Wanted: the guide that keeps a thin voltage-sensing pin insulated from the brass contact around it, in the probe of a battery tester.

Heights count from the contact's step.

- The brass contact has a 4.0 bore below the step and a 2.5 bore above it, which ends at its tip, 4.5 up.
- The pin is 1.2 across where it passes and slides 2 mm. Below, it has a collar of 3.0, whose top must be stopped 2.5 under the step.
- A light spring presses the collar up with at most about 1 N.
- The cell sits on the brass tip, so nothing but the pin may stand above it.
- The pin must not touch the brass at any point, and must not stick.
- It goes in from below and stays in without glue.
- Indoor use; 24,000 a year.

The pin slides in this bush and must be insulated by it, so I choose acetal, which does both without grease. It is turned from bar: all surfaces share one axis, and the press seat comes out straight, without a mould's draft.

The seat is 4.08 mm in the 4.0 bore, a press of 0.08, and 2.5 long, so that its lower face is the collar's stop. The spring's push goes through the shoulder into the brass step, not through the press fit. A 0.4 taper just below the shoulder leads the bush into the bore.

Above the step a 2.44 mm nose lines the narrow bore for 4.3 mm. It ends 0.2 below the tip, so the cell always meets brass. The 1.4 mm bore leaves the pin 0.1 a side there, and the nose's wall is still 0.52 mm. In the seat the press closes the bore by up to about 0.08, to 1.32 mm, which leaves the pin 0.06 a side, so it still slides.

CAD program (build123d, mm):

```python
"""Tip bush. The brass contact's step lies at z = 16, its tip at z = 20.5."""

from build123d import *

PLUNGER_TOP = 20.5
PLUNGER_BORE, PLUNGER_BORE_TOP = 4, 16
BUSH_BORE = 2.5
TIP_BUSH_L, TIP_BUSH_BORE = 2.5, 1.4
RUNNING, PRESS = 0.06, 0.08  # fits, on diameter


def half_section(*corners):
    """The half section of a round piece, from (diameter, height) corners."""
    with BuildSketch(Plane.XZ) as section:
        Polygon(*[(d / 2, z) for d, z in corners], align=None)
    return section.sketch


low, seat, nose = PLUNGER_BORE_TOP - TIP_BUSH_L, PLUNGER_BORE + PRESS, BUSH_BORE - RUNNING
with BuildPart() as bush:
    revolve(half_section(
        (TIP_BUSH_BORE, low), (seat, low), (seat, PLUNGER_BORE_TOP - 0.4), (seat - 0.4, PLUNGER_BORE_TOP),
        (nose, PLUNGER_BORE_TOP), (nose, PLUNGER_TOP - 0.2), (TIP_BUSH_BORE, PLUNGER_TOP - 0.2)))

result = bush.part
```
